Both cameras on our inspection robot sit in square aluminium tubes. You are to close the front end. The same piece serves the thermal and the zoom camera: two per robot, 120 a year.

The tube is 100 mm square outside with 9 mm corners, and has a 3 mm wall. It has a 3.4 mm hole in the middle of its top and another in its bottom, both 8 mm from the end; a sun shield shares the upper one. The camera looks out 5 mm below the tube's centre. Its barrel, 44 mm across, ends 1 mm inside the tube. It looks through a round window 40 mm in diameter and 1.5 mm thick, which you hold. There is dust but no rain, and no load beyond handling. It is in plain view.

With 120 a year and no load, sintered PA12 does it without a mould; it is filled and painted to match the tube.

The plate is 100 mm square and 5 mm thick, with the tube's own corners and a 3 mm radius round its front. A hollow spigot, 14 mm deep with a 2.5 mm wall, enters the tube with 0.2 mm of play and keeps the dust out. At top and bottom it carries a solid block with a 2.3 mm hole, 8 mm in, so that tapping screws through the tube's holes bite there and the face stays free of screws. The blocks lie flush with the spigot and measure 93.6 mm over both, in a tube 94 mm wide inside. Standing 0.15 mm proud, they would measure 93.9 mm and leave 0.05 mm a side, where sintering strays by about 0.3 mm over such a width, so the lid could jam. Flush, a lid that comes out 0.3 mm too wide still has 0.1 mm in all; the spigot is therefore kept free of filler and paint.

The window lies in a recess of 40.3 by 1.5 mm, flush with the front and 5 mm below centre. Behind it a 34 mm opening leaves a 3 mm ledge for the glue. The inside is hollowed 2 mm into the plate, which keeps 3 mm to the barrel.

The part in build123d (millimetres):

```python
"""Front lid. Z = 0 is the tube's end; +Z points out of the front, and +Y to the tube's top."""

from build123d import *

CAMERA_SIZE = 100
CAMERA_WALL = 3
LID_T = 5
Y = Vector(0, 1, 0)
Z = Vector(0, 0, 1)
CUT = Mode.SUBTRACT
UP = (Align.CENTER, Align.CENTER, Align.MIN)
SIDES = (1, -1)


def block(x, y, z, mode=Mode.ADD):
    with Locations((min(x), min(y), min(z))):
        Box(abs(x[1] - x[0]), abs(y[1] - y[0]), abs(z[1] - z[0]), align=Align.MIN, mode=mode)


def boss(places, way, d, length, mode=Mode.ADD):
    with Locations(*[Plane(origin=at, z_dir=way) for at in places]):
        Cylinder(d / 2, length, align=UP, mode=mode)


def drill(places, way, d, depth):
    boss(places, way, d, depth, CUT)


def panel(plane, u, v, r):
    with BuildSketch(plane) as sketch:
        with Locations((sum(u) / 2, sum(v) / 2)):
            RectangleRounded(abs(u[1] - u[0]), abs(v[1] - v[0]), r)
    return sketch.sketch


LENS_DROP = 5
HALF, CAMERA_R = CAMERA_SIZE / 2, 9
WINDOW_D = 40
window = WINDOW_D

inner = HALF - CAMERA_WALL - 0.2
with BuildPart() as lid:
    extrude(panel(Plane.XY, (-HALF, HALF), (-HALF, HALF), CAMERA_R), LID_T)
    fillet(lid.faces().sort_by(Axis.Z)[-1].edges(), 3)
    extrude(panel(Plane.XY, (-inner, inner), (-inner, inner), 6), -14)
    extrude(panel(Plane.XY.offset(2), (2.5 - inner, inner - 2.5), (2.5 - inner, inner - 2.5), 4), -16, mode=CUT)
    for s in SIDES:
        block((-6, 6), (s * (inner - 11), s * inner), (-14, 2))  # flush with the spigot
        drill([(0, s * (inner + 1), -8)], -s * Y, 2.3, 13)
    if window:
        drill([(0, -LENS_DROP, 0)], Z, window - 6, LID_T)
        drill([(0, -LENS_DROP, LID_T)], -Z, window + 0.3, 1.5)

result = lid.part
```
